Background: a bedside cabinet has a framed door, 344 x 407 mm, that laps its opening. This part is the upright on the hinge side. Datum: the door's middle (x), its lower edge (z) and the front plane of the case (y, positive inwards).

- The case opening ends at x 168 and runs from z 4 to 403. The door's face is at y -8; keep 2.5 mm clear inside the opening.
- Rails join from the left with tenons 5.8 mm thick, centred at y 5, reaching x 139, from z 6.5 to 54 and z 338 to 400.5. Their shoulders stand at x 121, and are mitred across the moulding from there to x 108, between z 51 and 64 below and z 341 and 328 above.
- A loose panel, edge 5.8 mm thick at the same y, reaches x 116 and needs 2 mm of room. Two foam blocks, 40 mm long and 5.5 mm thick when squeezed, centre it at z 135 and 257.
- Hinges at z 60 and 347: barrel axis at x 177, y -5. Their leaves are 2.5 mm thick and 65 mm long, and run in from the barrel at y -3 to -0.5. The door leaves then turn back behind the door's lip at x 162 to 164.5, and are screwed to the rear face at x 146, 24 mm above and below each centre; the case leaves turn back at x 165.5 to 168.
- Leaning on the knob loads each hinge with 225 N sideways and about 100 N downwards.
- 1,200 a year; seasonal humidity.

Hinge screws and tenons compete for the same wood, which sets the width. I take a beech strip 64 mm wide and 20 mm thick. The mortises end at x 139.5, so the hinge pilots at x 146 clear them by about 5 mm. Each screw's even share is about 113 N sideways and 50 N downwards. The barrel stands 31 mm outside the screws, which adds 100 x 31 / 48 = 65 N sideways to one of each pair. It also stands 17 mm in front of the rear face, so the upper leaf pries about its end, 12 mm past the screws: 225 x 17 / 12 is about 320 N, a pull of 160 N on each. A 3 mm screw with 10 mm of thread in beech pulls out at about 1,000 N, so they hold.

One groove, 6 mm wide and 10 mm deep, takes the panel. The open mortises lie in the same plane, so one slotting cutter makes both. Two pockets, 3.5 mm deeper than the groove, give the foam its 5.5 mm.

The outer edge has a lip 7 mm thick that laps the case by 4 mm. Behind it the stile steps in by 6.5 mm, which leaves the 2.5 mm gap. It stops 1 mm short of the case, so the lip doesn't rub.

At each hinge a recess 80 mm long is cut behind the lip for the cranked leaf. It leaves 4 mm of lip in front, so the leaf is hidden. A stepped moulding runs along the inner edge.

CAD program (FreeCAD, mm):

```python
"""Hinge stile."""

import math

import FreeCAD as App
import Part
from FreeCAD import Vector

INNER = 336
BOARD = 20
HALF = INNER / 2
GAP = 1
GLUE_ROOM = 0.5
EDGE_R = 3
PILOT = {3: 2.1, 3.5: 2.5, 4: 2.8}
PILOT_DEPTH = 16
FRONT_W, LIP = 344, 8
INSET, LAP = BOARD - LIP, (FRONT_W - INNER) / 2
DOOR_GAP = 2.5
RELIEF = 1
DOOR_REBATE = LAP + DOOR_GAP
DOOR_Z, DOOR_H, STILE = 76, 407, 64
SIGHT_X, SHOULDER_Z = FRONT_W / 2 - STILE, 328
MOULDING = [(13, 1.5, 0), (5, 6, 4), (0, BOARD, 2)]  # steps: back from the opening, depth, radius of the edge
MITRE = MOULDING[0][0]
MITRE_R = 5  # the cutter rounds the root of the mitre
GROOVE_Y = 2
GROOVE_W = 6
GROOVE_DEPTH = 10
TENON, MORTISE_R = 18, 40
TENON_X = SIGHT_X + MITRE + TENON
TENON_EDGES = (STILE - GROOVE_DEPTH, SHOULDER_Z + GROOVE_DEPTH)
SPACER_L = 40
SPACER_Z = (135, 257)
SPACER_POCKET = 3.5
SPACER_X = SIGHT_X + GROOVE_DEPTH + SPACER_POCKET
HINGE_X = 177
HINGE_END = 60
HINGE_Z = (DOOR_Z + HINGE_END, DOOR_Z + DOOR_H - HINGE_END)
LEAF_T = 2.5
LEAF_HOLES = (-24, 24)
LEAF_SCREWS = [z + hole for z in HINGE_Z for hole in LEAF_HOLES]
DOOR_SCREW_X = 146
RECESS = 4
RECESS_L = 80
RECESS_R = 7
BEND_R = 1.5 * LEAF_T
CASE_CRANK = HALF - LEAF_T / 2 - HINGE_X
DOOR_CRANK = CASE_CRANK - LEAF_T - GAP


def edges_along_y(shape):
    return [e for e in shape.Edges if e.BoundBox.YLength > 1]


def lipped_blank():
    """The stile's part of the door slab: a rounded lip, and a part that enters the case."""
    lip = Part.makeBox(STILE, LIP - RELIEF, DOOR_H, Vector(SIGHT_X, -LIP, 0))
    front_edges = [
        e for e in lip.Edges
        if e.CenterOfMass.y < -LIP + 0.1 and e.CenterOfMass.x > SIGHT_X + 0.1
    ]
    lip = lip.makeFillet(EDGE_R, front_edges)
    body = Part.makeBox(
        STILE - DOOR_REBATE, BOARD, DOOR_H - 2 * DOOR_REBATE,
        Vector(SIGHT_X, -LIP, DOOR_REBATE),
    )
    return lip.fuse(body).removeSplitter()


def between_stiles():
    """The rails' shoulders, mitred across the moulding."""
    x = SIGHT_X + MITRE
    points = [(0, 0), (x, 0), (x, STILE - MITRE), (SIGHT_X, STILE),
              (SIGHT_X, SHOULDER_Z), (x, SHOULDER_Z + MITRE), (x, DOOR_H), (0, DOOR_H), (0, 0)]
    outline = Part.makePolygon([Vector(px, -LIP, pz) for px, pz in points])
    solid = Part.Face(outline).extrude(Vector(0, BOARD, 0))
    roots = [
        e for e in edges_along_y(solid)
        if abs(e.CenterOfMass.x - x) < 1 and 1 < e.CenterOfMass.z < DOOR_H - 1
    ]
    return solid.makeFillet(MITRE_R, roots)


def rounded_corner(x, y, r):
    """Quarter arc from (x + r, y) to (x, y + r)."""
    m = r * (1 - math.sqrt(0.5))
    return Part.Arc(Vector(x + r, y, 0), Vector(x + m, y + m, 0), Vector(x, y + r, 0)).toShape()


def moulding():
    """The waste in front of the moulding; its first step runs through."""
    (step, step_depth, _), (bead, bead_depth, bead_r), (_, _, edge_r) = MOULDING
    start = Vector(SIGHT_X, -LIP, 0)
    first_step = Part.makePolygon([
        start,
        Vector(SIGHT_X + step, -LIP, 0),
        Vector(SIGHT_X + step, step_depth - LIP, 0),
        Vector(SIGHT_X + bead + bead_r, step_depth - LIP, 0),
    ])
    second_step = Part.makePolygon([
        Vector(SIGHT_X + bead, step_depth - LIP + bead_r, 0),
        Vector(SIGHT_X + bead, bead_depth - LIP, 0),
        Vector(SIGHT_X + edge_r, bead_depth - LIP, 0),
    ])
    outline = Part.Wire(
        first_step.Edges
        + [rounded_corner(SIGHT_X + bead, step_depth - LIP, bead_r)]
        + second_step.Edges
        + [rounded_corner(SIGHT_X, bead_depth - LIP, edge_r)]
        + [Part.makeLine(Vector(SIGHT_X, bead_depth - LIP + edge_r, 0), start)]
    )
    return Part.Face(outline).extrude(Vector(0, 0, DOOR_H))


def slot(x, z, length):
    """An upright slot as wide as the groove; length is between the centres of its ends."""
    r = MORTISE_R
    bottom, top = z - length / 2, z + length / 2
    a = Vector(x + r, GROOVE_Y, bottom)
    b = Vector(x + r, GROOVE_Y, top)
    c = Vector(x - r, GROOVE_Y, top)
    d = Vector(x - r, GROOVE_Y, bottom)
    outline = Part.Wire([
        Part.makeLine(a, b),
        Part.Arc(b, Vector(x, GROOVE_Y, top + r), c).toShape(),
        Part.makeLine(c, d),
        Part.Arc(d, Vector(x, GROOVE_Y, bottom - r), a).toShape(),
    ])
    return Part.Face(outline).extrude(Vector(0, GROOVE_W, 0))


def stile():
    part = lipped_blank().cut(between_stiles()).cut(moulding())

    # the panel's groove
    groove = Part.makeBox(SIGHT_X + GROOVE_DEPTH, GROOVE_W, DOOR_H, Vector(0, GROOVE_Y, 0))
    part = part.cut(groove)

    # open mortises, which run out into the groove
    x = TENON_X + GLUE_ROOM - MORTISE_R
    for end, edge in zip((0, DOOR_H), TENON_EDGES):
        part = part.cut(slot(x, end, 2 * abs(edge - end)))

    # pockets for the panel's spacers
    for z in SPACER_Z:
        part = part.cut(slot(SPACER_X - MORTISE_R, z, SPACER_L))
    return part.removeSplitter()


def hinge_recesses():
    x = HINGE_X + DOOR_CRANK - BEND_R
    recesses = []
    for z in HINGE_Z:
        recess = Part.makeBox(
            BOARD, BOARD, RECESS_L, Vector(x, -RECESS, z - DOOR_Z - RECESS_L / 2)
        )
        recesses.append(recess.makeFillet(RECESS_R, edges_along_y(recess)))
    return recesses


screw_holes = [
    Part.makeCylinder(
        PILOT[3] / 2, PILOT_DEPTH, Vector(DOOR_SCREW_X, INSET, z - DOOR_Z), Vector(0, -1, 0)
    )
    for z in LEAF_SCREWS
]

result = stile()
for cutter in hinge_recesses() + screw_holes:
    result = result.cut(cutter)
result = result.removeSplitter()
Part.show(result)
```
